A toy drone's propeller and its gear share one upright shaft. Heights are from the shell seam.

The shaft is dropped from above through two bronze bushes with 2.0 mm bores, at z = −4 to −2 and 18.3 to 20.3. An acetal gear is then pressed on from below: bore 1.8 mm, hub from z = −8.4 to −4.4. The shaft must not fall through when the craft is at rest.

The propeller's hub has a hexagon socket, 3.18 mm across flats at its mouth, from z = 21.7 to 27.5. An M1.6 x 4 screw holds it from above, with its head seated at z = 28.7.

Peak torque is 6.7 mN·m, thrust 0.56 N upward, speed 6,700 rpm. Expect damp grass. We use 360,000 a year.

Since it enters from above, everything below the upper bush has to pass a 2.0 mm bore. The journal is 1.96 mm. The tip is headed to 1.8 mm and knurled to 1.9 mm, so its crests clear the bushes and still bite 0.1 mm into the gear.

Above the bushes a 3.5 mm collar rests on the upper one and keeps the shaft from dropping. Over it stands a hexagon, 3 mm across flats, which carries the propeller's torque. The screw only has to hold the hub down. It engages 2.8 mm of the 3.6 mm thread.

Cold heading forms collar, hexagon and tip from wire with little waste, which suits 360,000 a year. The thread is then tapped and the journal ground. Stainless steel 304 stands the damp. Torsion in the 1.8 mm tip is 16 x 6.7 / (π x 1.8³) = 6 MPa, so torque doesn't set the sizes; the bushes and hub do.

The model, in build123d:

```python
"""Rotor shaft."""

import math
from build123d import *

PLATE_Z = -4
TUBE_TOP = 20.3
JOURNAL, END_FLOAT = 1.96, 0.4  # the float is set with a feeler as the gear is pressed on; it leaves the nylon tube room to swell and warm
SHAFT_END = -8.4
KNURL_D = 1.9
KNURL_TOP = -4.8
COLLAR_D, HEX_AF, HEX_Z, SHAFT_TOP = 3.5, 3, 21.7, 27.5
PROP_SCREW_D = 1.6
TAP_DRILL = 1.25
TAP_DEPTH = 3.6
TAP_HOLE = 4.6


def slope(degrees):
    return math.tan(math.radians(degrees))


def shaft_shank(tip_d, journal_d):
    """Radius and height from the point up to the collar: the knurled tip, a cone, and the journal."""
    return [(0, SHAFT_END), (tip_d / 2 - 0.2, SHAFT_END), (tip_d / 2, SHAFT_END + 0.3), (tip_d / 2, KNURL_TOP), (journal_d / 2, PLATE_Z - END_FLOAT), (journal_d / 2, TUBE_TOP)]


with BuildPart() as shaft:
    # the knurl in the gear's hub is drawn smooth, over its crests
    with BuildSketch(Plane.XZ):
        Polygon(*shaft_shank(KNURL_D, JOURNAL), (COLLAR_D / 2, TUBE_TOP), (COLLAR_D / 2, HEX_Z), (0, HEX_Z), align=None)
    revolve(axis=Axis.Z)
    # hexagon that drives the propeller, tapped M1.6
    with BuildSketch(Plane.XY.offset(HEX_Z)):
        RegularPolygon(HEX_AF / 2, 6, major_radius=False)
    extrude(amount=SHAFT_TOP - HEX_Z)
    point = TAP_DRILL / 2 / slope(59)
    with BuildSketch(Plane.XZ.shift_origin((0, 0, SHAFT_TOP))):
        Polygon((0, 0), (0, -TAP_HOLE - point), (TAP_DRILL / 2, -TAP_HOLE), (TAP_DRILL / 2, -TAP_DEPTH), (PROP_SCREW_D / 2, -TAP_DEPTH), (PROP_SCREW_D / 2, 0), align=None)
    revolve(axis=Axis.Z, mode=Mode.SUBTRACT)

result = shaft.part
```
